Our robot's track wheels are each built from two equal discs, spaced 17 mm apart. With fourteen wheels a robot we need 14,000 discs a year, so unit cost and weight both count.

The wheel's axis is 28 mm above the floor and the track under it is 4 mm thick, which fixes the rolling diameter at 48 mm. In the centre sits a flanged ball bearing, 8 mm outside, with a 9.2 mm flange lying on the disc's outer face. It is to be held by a light press. Three standoffs, 4.7 mm across flats, join the discs on a 17 mm circle; their M3 screws have heads 5.5 mm across.

A wheel carries up to 61 N, shared by its two discs, at up to 150 rpm.

At 14,000 a year a die pays. I estimate 0.64 dollars a disc with the tool included, against 0.95 by laser. So the part is a flat blank of 2 mm 5052-H32 that a three-station die can pierce and cut out, with no forming.

A punched hole is too rough for a bearing, so the seat is reamed afterwards to 7.99 mm, 0.01 mm under the bearing. The three screw holes are 3.2 mm. On their 17 mm circle the screw heads clear the bearing's flange by about 1.1 mm.

Three windows between the screws take out about 2.4 g a disc, or 68 g on a robot. They leave a 4.5 mm rim for the track and spokes about 10 mm wide at their narrow end, ample for some 30 N a disc. Their corners are rounded to 1 mm. Tumbling takes off the burr, which would otherwise rub on the track.

The model, in CadQuery:

```python
"""Wheel disc."""

import math
import cadquery as cq

WHEEL_D = 48
M3_CLOSE = 3.2
DISC_T = 2
WHEEL_BOLT_CIRCLE = 17
WINDOW_IN_R, WINDOW_OUT_R, WINDOW_ARC, WINDOW_CORNER_R = 11.5, 19.5, 70, 1
BEARING_D = 8
BEARING_GRIP = 0.01
BEARING_SEAT_D = BEARING_D - BEARING_GRIP


def polar(radius, angle):
    return radius * math.cos(math.radians(angle)), radius * math.sin(math.radians(angle))


def windows(inner, outer, arc):
    """Three sector windows, between the standoffs at 0, 120 and 240 degrees."""
    a, b = 60 - arc / 2, 60 + arc / 2
    one = (
        cq.Workplane("XY")
        .moveTo(*polar(inner, a))
        .lineTo(*polar(outer, a))
        .threePointArc(polar(outer, 60), polar(outer, b))
        .lineTo(*polar(inner, b))
        .threePointArc(polar(inner, 60), polar(inner, a))
        .close()
        .extrude(DISC_T)
        .edges("|Z")
        .fillet(WINDOW_CORNER_R)
    )
    return [one.rotate((0, 0, 0), (0, 0, 1), 120 * k) for k in range(3)]


disc = (
    cq.Workplane("XY")
    .circle(WHEEL_D / 2)
    .circle(BEARING_SEAT_D / 2)  # reamed, a press fit for the MF84ZZ
    .extrude(DISC_T)
)
for window in windows(WINDOW_IN_R, WINDOW_OUT_R, WINDOW_ARC):
    disc = disc.cut(window)

bolt_holes = (
    cq.Workplane("XY")
    .polarArray(WHEEL_BOLT_CIRCLE / 2, 0, 360, 3)
    .circle(M3_CLOSE / 2)
    .extrude(DISC_T)
)

result = disc.cut(bolt_holes)
```
